The last joint of a small robot arm needs a housing for its taper roller bearing, 17 x 40 x 13.25 mm with a cup 11 mm wide, which takes 19 N of tool and load and about 2 N m of tilt. It sits between a motor plate of 49.5 x 48 mm, whose front face is the datum, and a 48 mm square cap at 16 mm that presses the cup home; four M3 screws, 37 mm apart each way, run through the cap into the motor plate. A home switch with two M2 screws, 9.5 mm apart along the axis, must sit on a face 28 mm from the axis, its middle 5 mm to one side and 8.5 mm forward. Five are needed a year.

The neighbours give a 48 mm square, 16 mm long, and I mill it from 6061 plate. The seat is bored 13.25 mm deep from the front. With the 11 mm cup in place, 2.25 mm is left for the cap's spigot to press on. Behind it a 34 mm opening leaves a shoulder 3 mm wide under the cup.

The wall round the seat is 4 mm in the middle of the three flat sides, and 3.5 mm at the seat's chamfered mouth, which is ample for 2 N m. The four long screws pass through the corners, where there is more metal, in plain 3.4 mm holes.

The switch decides the one departure from the square. Its M2 holes are 4.6 mm deep, and on the flat side they would just break into the bearing seat. A pad 4 mm high and 16 mm wide, with sloping flanks, gives them that depth and brings the switch out to its face.

The model, in CadQuery:

```python
"""J6 housing. The origin lies on the joint's axis, 9 mm behind the motor plate's front face; z runs forward."""

import math
import cadquery as cq

PITCH = {2: 0.4, 2.5: 0.45, 3: 0.5, 4: 0.7, 5: 0.8, 6: 1, 8: 1.25, 10: 1.5, 12: 1.75}
CLEAR = {2: 2.4, 2.2: 2.4, 2.5: 2.9, 2.9: 3.4, 3: 3.4, 4: 4.5, 5: 5.5, 6: 6.6, 8: 9, 10: 11, 12: 12.5}
LEAD_IN = 0.5  # chamfer on seats, spigots and shaft ends
GRIP = 0.03

SWITCH_T = 6.4
SWITCH_HOLES = 9.5
SWITCH_SCREW_D, SWITCH_SCREW_L = 2, 10

J6_BEARING_OUTER, J6_BEARING_WIDTH = 40, 13.25  # 30203
J6_W = 48
J6_CORNER = 5
J6_PLATE_Z = (3, 9)
J6_CONE = 25
J6_CAP_SCREW_D = 3
J6_CAP_SCREW_SPACING = 37
J6_PAD = (16, 4)  # switch pad on the housing
J6_SWITCH = cq.Plane(origin=(5, J6_W / 2 + J6_PAD[1], 17.5), xDir=(0, 0, 1), normal=(0, 1, 0))


def thread_end(d, length):
    return length + math.ceil(3 * PITCH.get(d, 0.6)) / 2


height = J6_CONE - J6_PLATE_Z[1]
pad_top = J6_W / 2 + J6_PAD[1]
pad_base = J6_PAD[0] / 2 + pad_top / 3  # half the pad's width at y = 0
pad_root = J6_PAD[0] / 2 + J6_PAD[1] / 3  # half its width where it meets the housing's side

pad = (
    cq.Workplane("XY", origin=(0, 0, J6_PLATE_Z[1]))
    .polyline([(-pad_base, 0), (pad_base, 0), (J6_PAD[0] / 2, pad_top), (-J6_PAD[0] / 2, pad_top)])
    .close()
    .extrude(height)
)

housing = (
    cq.Workplane("XY", origin=(0, 0, J6_PLATE_Z[1]))
    .rect(J6_W, J6_W)
    .extrude(height)
    .edges("|Z")
    .fillet(J6_CORNER)
    .union(pad)
)
housing = (
    housing.edges("|Z")
    .filter(lambda e: abs(e.Center().y - J6_W / 2) < 0.01 and abs(abs(e.Center().x) - pad_root) < 0.01)
    .fillet(4)
)

# bearing seat, with its lead-in
housing = (
    housing.faces(">Z")
    .workplane(origin=(0, 0, J6_CONE))
    .cboreHole(J6_BEARING_OUTER - 6, J6_BEARING_OUTER - GRIP, J6_BEARING_WIDTH)
    .faces(">Z")
    .edges(cq.selectors.RadiusNthSelector(-1))
    .chamfer(LEAD_IN)
)

# J6 cap screws
housing = (
    housing.faces(">Z")
    .workplane(origin=(0, 0, J6_CONE))
    .rarray(J6_CAP_SCREW_SPACING, J6_CAP_SCREW_SPACING, 2, 2)
    .hole(CLEAR[J6_CAP_SCREW_D])
)

# tapped holes that end past the switch screws' tips
housing = (
    housing.copyWorkplane(cq.Workplane(J6_SWITCH))
    .pushPoints([(i * SWITCH_HOLES / 2, 0) for i in (-1, 1)])
    .hole(SWITCH_SCREW_D, thread_end(SWITCH_SCREW_D, SWITCH_SCREW_L) - SWITCH_T)
)

result = housing
```
